A sprung drive wheel of a 68 kg robot slides up and down on 12 mm vertical rods, and this part carries the force of its upper stop into the deck. It surrounds the rod, between the deck's underside and a rubber buffer 18 mm across whose top face lies 76 mm below the deck. A coil spring of 20 mm inside diameter works round it and must not buckle against the rod. Allow 500 N in compression for a hard knock, in a dry space indoors. We need 2,400 a year.

The part only has to fill a known length between two flat faces, so a sawn length of aluminium tube does the job, tumbled to take off the burrs.

The 18 mm outside matches the buffer and leaves 1 mm all round inside the spring, which is enough to guide it without gripping. A 2.5 mm wall gives a 13 mm bore, so the sleeve drops over the 12 mm rod with 0.5 mm all round and needs no reaming.

Its section is π/4 × (18² − 13²) = 122 mm², so 500 N makes about 4 MPa. Strength doesn't decide the wall: a thinner one would also hold, but would press on the rubber over a narrower ring. The length is 76 mm. Both ends are plain and alike, so it can't be fitted the wrong way up.

The part in build123d (millimetres):

```python
"""Stop sleeve. It backs the upper buffer against the deck, and guides the spring."""

from build123d import *

DECK_Z = 226
CARRIER = (32, 130, 51)
CARRIER_Z = 84
BUMP = 5
BUSH_FLANGE = (27, 42, 6)
BUSH_Z = CARRIER_Z + CARRIER[2]
BUFFER_T = 4
SPRING_Z = BUSH_Z + BUSH_FLANGE[2]
SLEEVE_D, SLEEVE_WALL, SLEEVE_Z = 18, 2.5, SPRING_Z + BUMP + BUFFER_T
d = SLEEVE_D
bore = SLEEVE_D - 2 * SLEEVE_WALL
h = DECK_Z - SLEEVE_Z

with BuildPart() as part:
    with BuildSketch():
        Circle(d / 2)
        Circle(bore / 2, mode=Mode.SUBTRACT)
    extrude(amount=h)

result = part.part
```
